This is the undriven side of a small robot's upper arm. The same piece goes into its hand controller, so the shop needs 800 a year.

Measure from the shoulder pivot, along the arm. The shoulder and the elbow, at 110 mm, each turn on an M3 screw with 7 mm washers. A cross web joins this plate to the driven one. It is 5.6 mm thick and has two tabs, 9 mm long, centred at 51.5 and 83.5 mm, with an M3 screw between them at 67.5.

A link runs parallel to the arm, with its pins 22.5 mm behind the arm's. In the controller it carries a 3 mm cross screw, set 2.5 mm nearer the arm, which meets this plate's rear edge as the stop. The arm must fold at least 50° before that. If the elbow servo stalls, the elbow pin pushes along the plate with about 44 N.

Folding decides the width. At an angle a the two pin lines are 22.5 x cos a apart, and the screw takes up 2.5 + 1.5 = 4 mm of that. A plate 19 mm wide, 9.5 to each side, touches at 53°, which meets the 50° asked.

Strength is no concern. Beside the tab slots 13.15 x 5.6 mm remains, so 44 N gives 0.6 MPa. The pin presses on its hole with 44 / (3 x 5.6) = 2.6 MPa.

I laser-cut the plate from 5.6 mm cast acrylic. The two pivot holes are then drilled to 3.2 mm, since a laser leaves a slight taper in sheet this thick and these holes are bearings. The web's screw only clamps and gets a 4 mm cut hole. The tab slots are 0.25 mm larger than the tabs. The ends run 9.5 mm past the pivots.

CAD program (CadQuery, mm):

```python
"""Idle arm plate."""

import cadquery as cq

PINK = 5.6  # cast acrylic, 0.22 inch
PLAY = 0.25  # of a laser-cut slot
HOLE = 3.2  # M3: cut in the thinner sheets; drilled in the pink one, where it is a pivot or locates a piece
CUT_HOLE = 4  # M3 and No. 6-32 that only clamp: the narrowest that the laser cuts in the pink sheet
ARM, ARM_WIDE = 110, 19
WEB_MID, WEB_LONG, WEB_TAB = 67.5, 41, 9
shoulder_hole = HOLE

result = (
    cq.Workplane("XY")
    .center(0, ARM / 2)
    .rect(ARM_WIDE, ARM + ARM_WIDE)
    .extrude(PINK)
    .edges("|Z")
    .fillet(0.5)
    .cut(cq.Workplane("XY").circle(shoulder_hole / 2).extrude(PINK))
    .cut(cq.Workplane("XY").center(0, ARM).circle(HOLE / 2).extrude(PINK))
    .cut(cq.Workplane("XY").center(0, WEB_MID).circle(CUT_HOLE / 2).extrude(PINK))
    .cut(
        cq.Workplane("XY")
        .center(0, WEB_MID)
        .rarray(1, WEB_LONG - WEB_TAB, 1, 2)
        .rect(PINK + PLAY, WEB_TAB + PLAY)
        .extrude(PINK)
    )
)
```
